On a micro quadcopter this part runs from nose to tail over the electronics, as the top line of the roll cage. Measure from the centre of the frame plate's top face, x forward. The plate is 4.4 mm thick and ends at x = ±44. The part lies at y = 7, and a second one like it at y = -7, on two cross hoops whose tops are 27 mm high at x = ±14. Cable ties hold it to the plate at x = 36.4 and x = -40, through slots 1.75 mm either side of its line. Propeller tips sweep to y = 12. A camera lens of 10 mm diameter, tilted up 23 degrees, has its front centre at x = 44.3, 13 mm high, and must be guarded. Below the plate a battery fills x = ±30. A push of 10 N from above, anywhere, must leave no bend. Two are needed a year.

A bent rod guards the top at 2 g and leaves the electronics open to the air. I use 2.4 mm 6061-T4, which is soft enough for bends of 3 mm radius, and polish it.

The longest stretch between supports is 33 mm, from a hoop to an end leg. There 10 N gives 10 x 33/4 = 83 N mm, or 61 MPa. Over the front leg it hangs on a tie 10.6 mm behind: 106 N mm, or 78 MPa, to be tested. T4 yields at 110 MPa or more.

Both ends turn in under the plate, so the rod itself takes an upward pull. The hooks stop at x = 34 and -37.2, clear of the battery. All bends lie in one plane, so the finished rail can slide on from the side.

The front leg leans back at about 21 degrees, close to the camera's tilt. The lens stays about 1 mm behind the rod's front.

CAD program (build123d, mm):

```python
"""Rail, drawn in the plane y = 0. Shift it to y = 7 or y = -7 for its place on the plate; x and z are already true."""

from build123d import *

SKIN, CORE = 0.7, 3
PLATE = 2 * SKIN + CORE
END_X = 44
ROD, BEND_R, ROD_CHAMFER = 2.4, 3, 0.3
HOOK_H = -PLATE - ROD / 2
RAIL_H = 28.2
RAIL_LEG_X = END_X + BEND_R
RAIL_REAR_TIP_X = -37.2
RAIL_FRONT_TIP_X = 34
RAIL_REAR_KNEE_H, RAIL_REAR_SHOULDER_X, RAIL_FRONT_SHOULDER_X, RAIL_FRONT_KNEE_H = 17, -27.5, 38.5, 6
RAIL_PATH = [(RAIL_REAR_TIP_X, HOOK_H), (-RAIL_LEG_X, HOOK_H), (-RAIL_LEG_X, RAIL_REAR_KNEE_H), (RAIL_REAR_SHOULDER_X, RAIL_H),
             (RAIL_FRONT_SHOULDER_X, RAIL_H), (RAIL_LEG_X, RAIL_FRONT_KNEE_H), (RAIL_LEG_X, HOOK_H), (RAIL_FRONT_TIP_X, HOOK_H)]
corners = RAIL_PATH

with BuildPart() as rod:
    with BuildLine(Plane.XZ) as path:
        FilletPolyline(*corners, radius=BEND_R)
    with BuildSketch(Plane(path.line @ 0, z_dir=path.line % 0)):
        Circle(ROD / 2)
    sweep(path=path.line)
    chamfer([e for end in rod.faces().filter_by(GeomType.PLANE) for e in end.edges()], ROD_CHAMFER)

result = rod.part
```
